We need the wheel through which a belt's flat back drives an engine coolant pump. Measure from the shaft's outer end, toward the engine.

The shaft is hardened steel, ground to 15.918 mm, with its first 2.5 mm tapered. The belt is 36 mm wide, centred at 32.5 mm, and wanders 1.5 mm either way. It moves at 21 m/s, and the shaft should then turn at 4,400 to 4,600 rpm. There is room for 100 mm across.

The pump's fixed nose is in the way: it ends at 23 mm, where it is 42 mm across, and widens to 44 mm. From 54 mm on, two ribs spread from it, 42° from the axis. Stay 2 mm clear of all this.

The belt pulls with 1,000 N and torque peaks at 10 N m. The wheel is fitted once and never removed. We build 60,000 pumps a year, one wheel each.

Belt speed sets the diameter: 21 m/s on 89 mm gives 4,500 rpm. The belt's plane lies over the fixed nose, so the wheel is a cup, open toward the engine, with a 4 mm rim at its mouth and a 6 mm dished web. Its flat of 40 mm covers the 39 that belt and wander need.

The hub is 34 mm across and 19 long. It starts 4 mm from the nose and ends flush with the shaft. A press fit of 0.058 mm replaces key and nut. It grips 15.5 mm of full diameter, where 10 N m needs only 14 MPa at friction 0.12. The belt's offset from the hub adds about 35 MPa at the ends of the grip, still well below the fit's own pressure.

That fit stretches the hub slightly past yield, so the material is ductile iron. The cup is sand-cast mouth down, with 2° of draft inside, and belt face and bore are turned in one chucking so that they run true.

The part in FreeCAD (millimetres):

```python
"""Pulley. z runs along the shaft toward the engine, and the shaft's outer end is at z = -99: add 99 to z for the brief's measure."""

from math import radians, sin, tan
import FreeCAD as App
import Part
from FreeCAD import Vector

DRIVE_D = 15.918
DRIVE_END = -99
PULLEY_FIT = 0.058  # the ductile hub yields a little, and carries 70 N m at its loosest
LEAD_IN, LEAD_ANGLE = 1, 30  # at the bore's mouth, toward the engine
LEAD_WIDTH = LEAD_IN * tan(radians(LEAD_ANGLE))
DRAFT = 2
CAST_R = 4
PULLEY_D, BELT_EDGE, PULLEY_END, PULLEY_CHAMFER = 89, -46.5, -87, 0.5
RIM_T, RIM_R, RIM_SLOPE = 4, 2, 40
WEB_T, WEB_DISH, HUB_D, HUB_R, HUB_FACE = 6, 3, 34, 1.2, -80
PULLEY_BORE = round(DRIVE_D - PULLEY_FIT, 2)


def slope(angle):
    return tan(radians(angle))


def section(*corners):
    """A half section through corners (r, z) or (r, z, fillet radius)."""
    points = [Vector(c[0], 0, c[1]) for c in corners]
    bends = []
    for i, (corner, point) in enumerate(zip(corners, points)):
        if len(corner) == 2:
            bends.append((point, point, point))
            continue
        radius = corner[2]
        back = (points[i - 1] - point).normalize()
        ahead = (points[(i + 1) % len(points)] - point).normalize()
        half = back.getAngle(ahead) / 2
        middle = point + (back + ahead).normalize() * (radius / sin(half) - radius)
        bends.append((point + back * (radius / tan(half)), middle, point + ahead * (radius / tan(half))))
    edges = []
    for i, (start, middle, end) in enumerate(bends):
        if len(corners[i]) == 3:
            edges.append(Part.Arc(start, middle, end).toShape())
        edges.append(Part.LineSegment(end, bends[(i + 1) % len(bends)][0]).toShape())
    return Part.Face(Part.Wire(edges))


def pulley_inside():
    """Corners of the cup's cast faces, from the rounded rim down to the hub."""
    rim, web = BELT_EDGE + RIM_T * slope(RIM_SLOPE), PULLEY_END + WEB_T
    return [(PULLEY_D / 2 - RIM_T, rim, RIM_R), (PULLEY_D / 2 - RIM_T - (rim - web) * slope(DRAFT), web, CAST_R),
            (HUB_D / 2 + WEB_DISH, web - WEB_DISH, CAST_R), (HUB_D / 2 - WEB_DISH, HUB_FACE, RIM_R)]


r, hub, bore = PULLEY_D / 2, HUB_D / 2, PULLEY_BORE / 2
profile = section((r, BELT_EDGE), *pulley_inside(), (bore + LEAD_WIDTH, HUB_FACE), (bore, HUB_FACE - LEAD_IN), (bore, DRIVE_END),
                  (hub - PULLEY_CHAMFER, DRIVE_END), (hub, DRIVE_END + PULLEY_CHAMFER), (hub, PULLEY_END - WEB_DISH, HUB_R),
                  (r - PULLEY_CHAMFER, PULLEY_END), (r, PULLEY_END + PULLEY_CHAMFER))
pulley = profile.revolve(Vector(0, 0, 0), Vector(0, 0, 1), 360)

result = pulley
Part.show(result)
```
